Carries electrical and vacuum units above the batteries of a lifting machine.

- Datum: midway between the front supports; x runs back, y sideways, in mm.
- Supports: M8 pillars at (0, ±187.5) and (410, ±187.5).
- Battery terminals below: (−6.5, ±86.5) and (376.5, ±86.5). Their boots end 20 mm under the deck and must be reachable from above.
- Units, each on 4 mm feet with M6 screws from above:
  - controller (270, 85), (270, 255)
  - charger (270, −15), (270, −265)
  - pumps (100, ±105), (100, ±275)
  - vacuum blocks (50, ±50), (150, ±50)
  - fuse (215, 35), (325, 35)
- Total 9 kg, shaken by solid tyres.
- Walls at y = ±309; hydraulic tank 112 ahead.
- Under a hood, some damp.
- 200 a year.

Nine kilograms on four pillars is a light load, so thickness is set by the threads. The units are screwed from above and most nuts underneath would be out of reach. The deck is therefore 6 mm S235 with fourteen tapped M6 holes. An M6 × 10 screw through a 4 mm foot fills all 6 mm of thread.

It is one flat laser-cut blank, 470 × 580 mm, powder coated, with no folds. That leaves 19 mm to each side wall. Four 9 mm holes sit over the pillars.

The terminals must stay reachable, so the front and rear edges are notched, 237 mm wide. The notches clear each terminal's centre by 32 mm, which leaves room for a spanner and the boots. Because they open to the edge, cables can be laid in without threading them through.

CAD program (CadQuery, mm):

```python
"""Deck. Its top is at z = 0 and its front edge at x = 0, 30 mm ahead of the brief's datum. The x values below are 600 more than the brief's."""

import cadquery as cq

CLEAR = {3: 3.4, 4: 4.5, 5: 5.5, 6: 6.6, 8: 9, 10: 11, 12: 13.5, 16: 17.5}
RAIL_Y = 175
RAIL_T = 25
RAIL_MID = RAIL_Y + RAIL_T / 2
BATTERY = (483, 170, 240)
BATTERY_X = 785
BATTERY_Y = 86.5
TERMINAL_X = BATTERY[0] / 2 - 50
DECK_X = (570, 1040)
DECK_HALF = 290
DECK_T = 6
PILLAR_X = (600, 1010)
ROW = 870
DECK_UNITS = {"Traction controller": ([(ROW, 170)], 85), "Charger": ([(ROW, -140)], 125), "Vacuum pump": ([(700, -190), (700, 190)], 85),
              "Vacuum valve": ([(700, -50), (700, 50)], 50), "Main fuse": ([(ROW, 35)], 55)}  # places (x, y), and half the pitch of the feet
TERMINAL_ROOM = 32  # the deck is open over the terminals, and so far round them
SIDES = (-1, 1)


def feet(name):
    half = DECK_UNITS[name][1]
    return [(0, s * half) if name in ("Charger", "Traction controller", "Vacuum pump") else (s * half, 0) for s in SIDES]


top = cq.Workplane("XY", origin=(-DECK_X[0], 0, 0))

deck = (
    top.moveTo(sum(DECK_X) / 2, 0)
    .rect(DECK_X[1] - DECK_X[0], 2 * DECK_HALF)
    .extrude(-DECK_T)
    .edges("|Z")
    .fillet(20)
    .pushPoints([(x, s * RAIL_MID) for x in PILLAR_X for s in SIDES])
    .hole(CLEAR[8])
    .pushPoints([(x + a, y + b) for name in DECK_UNITS for x, y in DECK_UNITS[name][0] for a, b in feet(name)])
    .hole(6)
)

openings = (
    top.pushPoints([(BATTERY_X + s * (TERMINAL_X + 2 * TERMINAL_ROOM), 0) for s in SIDES])
    .rect(6 * TERMINAL_ROOM, 2 * (BATTERY_Y + TERMINAL_ROOM))
    .extrude(-DECK_T)
    .edges("|Z")
    .fillet(15)
)

result = deck.cut(openings)
```
